A wafer prealigner holds a 200 mm silicon wafer by its back on a vertical spindle, turns it to find the notch, and lets it go. This part carries the wafer. Heights are from the spindle's top face.
- Wafer: 53 g, up to 10 mm off centre, underside at +8 mm.
- Spindle head: 29.97 mm across, 11 mm high, with a central 8.5 mm vacuum bore and three M3 threads, 6.5 mm deep, on a 17 mm circle.
- A fixed bearing cap lies at -7.6 mm.
- The robot's two fingers stand 80 mm apart and may shift 10 mm sideways.
- Vacuum is 31 kPa below atmosphere at worst. Once vented, the wafer must lift off freely.
- The spindle reaches 60 rpm in 0.1 s.
- Cleanroom use: charge must drain from wafer to spindle, and the surface is wiped with isopropanol.
- 60 are needed a year.

Reaching 60 rpm in 0.1 s takes only 0.5 x 0.053 x 0.1² x 63 = 0.017 N m for the wafer, so a small chuck is enough. At 56 mm across it leaves 40 - 28 - 10 = 2 mm to a shifted finger.

It is turned from dissipative PEEK, which drains the charge and is softer than silicon. A 26 mm well, two ring grooves and three spokes, all 0.6 mm deep, spread the vacuum over about 1,500 mm². That holds with 1,500 x 0.031 = 46.5 N. With friction of 0.15 at a mean radius of 20 mm, it passes 0.14 N m.

The top is finished last, so six lands and the sealing rim end in one plane.

A 6 mm skirt centres the chuck on the spindle head. The O-ring groove runs outside the three screws, so their holes can't leak to the room. The counterbores sink the screw heads 0.5 mm below the wafer.

CAD program (CadQuery, mm):

```python
"""Chuck. A cup on the spindle's head. Its lands, finished last, carry the wafer's back; the grooves spread the vacuum."""

import math
import cadquery as cq

EDGE = 0.5  # chamfer on handled edges and lead-ins
CLEAR = {2: 2.4, 2.5: 2.9, 3: 3.4, 4: 4.5, 5: 5.5, 6: 6.6}
COUNTERBORE = {2: (4.4, 2.2), 2.5: (5, 2.8), 3: (6, 3.5), 4: (8, 4.2), 5: (9.5, 5.2), 6: (11.5, 6.4)}  # diameter, depth
CORD = 1.5  # thickness of the O-ring
GROOVE_W = 2
CHUCK_D, CHUCK_T, CHUCK_RIM_T = 56, 8, 4
CHUCK_SKIRT_D, CHUCK_SKIRT_H = 40, 6
CHUCK_WELL_D, CHUCK_RINGS, CHUCK_GROOVE_W, CHUCK_GROOVE_DEPTH = 26, (36, 48), 3, 0.6
CHUCK_LAND_R, CHUCK_LAND_EDGE = 1, 0.2  # corners and edges of the lands
CHUCK_PORT, CHUCK_PCD = 4, 17
CHUCK_SEAL, CHUCK_SEAL_DEPTH = 24, 1.15
HEAD_D = 30


def polar(radius, angle):
    return radius * math.cos(math.radians(angle)), radius * math.sin(math.radians(angle))


def bolt_circle(pcd, count, start=45):
    return [polar(pcd / 2, start + k * 360 / count) for k in range(count)]


def half_section(points, z0=0):
    """Half the section of a turned piece, from (diameter, height) pairs; z0 becomes its origin."""
    return cq.Workplane("XZ").polyline([(d / 2, z - z0) for d, z in points]).close()


CHUCK_SCREWS = bolt_circle(CHUCK_PCD, 3, 60)
CHUCK_SPOKES = range(0, 360, 120)


def chuck_grooves():
    """A well, two rings and three spokes. Six lands stand in them, and the sealing land round them."""
    top = cq.Workplane("XY", origin=(0, 0, CHUCK_T))
    lands = cq.Workplane("XY")
    inner = CHUCK_WELL_D
    for ring in CHUCK_RINGS:
        lands = lands.add(
            top.circle((ring - CHUCK_GROOVE_W) / 2).circle(inner / 2).extrude(-CHUCK_GROOVE_DEPTH)
        )
        inner = ring + CHUCK_GROOVE_W
    lands = lands.combine()
    for angle in CHUCK_SPOKES:
        lands = lands.cut(
            top.transformed(rotate=(0, 0, angle))
            .rect(CHUCK_RINGS[-1] / 2, CHUCK_GROOVE_W, centered=(False, True))
            .extrude(-CHUCK_GROOVE_DEPTH)
        )
    lands = lands.edges("|Z").fillet(CHUCK_LAND_R)
    return top.circle(inner / 2).extrude(-CHUCK_GROOVE_DEPTH).cut(lands)


seal = CHUCK_SEAL + CORD
section = half_section([
    (CHUCK_PORT, 0), (seal - GROOVE_W, 0), (seal - GROOVE_W, CHUCK_SEAL_DEPTH), (seal + GROOVE_W, CHUCK_SEAL_DEPTH), (seal + GROOVE_W, 0),
    (HEAD_D, 0), (HEAD_D, EDGE - CHUCK_SKIRT_H), (HEAD_D + 2 * EDGE, -CHUCK_SKIRT_H), (CHUCK_SKIRT_D, -CHUCK_SKIRT_H),
    (CHUCK_D, CHUCK_T - CHUCK_RIM_T), (CHUCK_D, CHUCK_T - EDGE), (CHUCK_D - 2 * EDGE, CHUCK_T), (CHUCK_PORT, CHUCK_T)])
chuck = section.revolve(360, (0, 0, 0), (0, 1, 0)).cut(chuck_grooves())
# the edges of the lands, without the rim's outer edge
chuck = (
    chuck.edges(">Z")
    .filter(lambda e: e.BoundingBox().xmax < CHUCK_D / 2 - 2 * EDGE)
    .chamfer(CHUCK_LAND_EDGE)
)
chuck = (
    chuck.copyWorkplane(cq.Workplane("XY", origin=(0, 0, CHUCK_T)))
    .pushPoints(CHUCK_SCREWS)
    .cboreHole(CLEAR[3], *COUNTERBORE[3])
)

result = chuck
```
